- Clamps a ski leg, or a wheel in its place, onto a front hub. Crews undo it in the field, with gloves on.
- The hub ends in an M18 x 1 thread, 8 mm long, which starts at the leg's outer face.
- The leg has an 18.5 mm hole there, in a floor 2.5 mm thick that the nut presses against the hub.
- The crews carry a 24 mm wheel wrench.
- Worst load: 130 N sideways at the snow, 85 mm below the hub's axis. It pries the leg off over a 12 mm lever, with about 920 N on the nut.
- Another part keeps the leg from turning.
- Medium threadlocker on the hub's thread keeps the nut from shaking loose.
- Wet snow and frost; two to a vehicle, 100 a year.

The wrench settles the outside. Hexagon bar of 15/16 in, 23.81 mm across flats, fits a 24 mm wrench with 0.2 mm of play, so no flats need milling. Each nut is sawn off, faced, chamfered and tapped.

It is 8 mm thick and so uses the hub's whole thread. The 920 N then shears the fine thread at only about 4 MPa. That allows 6061, which is light and doesn't rust onto the hub.

The flats stand 2.7 mm outside the leg's 18.5 mm hole all round, enough to bear on without a washer. Both faces have the same chamfer on their corners, so the nut goes on either way round. It is anodised.

The nut has no lock of its own, and a loose one sheds the ski. So it needs the threadlocker, a drop of the medium grade, which the wrench can still break. Each time they refit the nut, the crews wipe both threads dry and put on a fresh drop. It sets slowly on anodised threads and may not set at all in frost, and nobody can see whether it has. So they try the nut for tightness with the wrench before every run.

CAD program (CadQuery, mm):

```python
"""Hub nut."""

from math import sqrt

import cadquery as cq

NUT_T = 8
NUT_HEX = 23.812  # 15/16 in hexagon bar

# the turned blank: bored, with both ends chamfered down to the flats
blank = (
    cq.Workplane("XZ")
    .polyline([
        (18 / 2, 0),
        (NUT_HEX / 2, 0),
        (28 / 2, 1.2),
        (28 / 2, NUT_T - 1.2),
        (NUT_HEX / 2, NUT_T),
        (18 / 2, NUT_T),
    ])
    .close()
    .revolve(360, (0, 0), (0, 1))
)

# everything outside the hexagon
around_hexagon = (
    cq.Workplane("XY")
    .circle(32 / 2)
    .polygon(6, 2 * NUT_HEX / sqrt(3))
    .extrude(NUT_T)
)

result = blank.cut(around_hexagon)
```
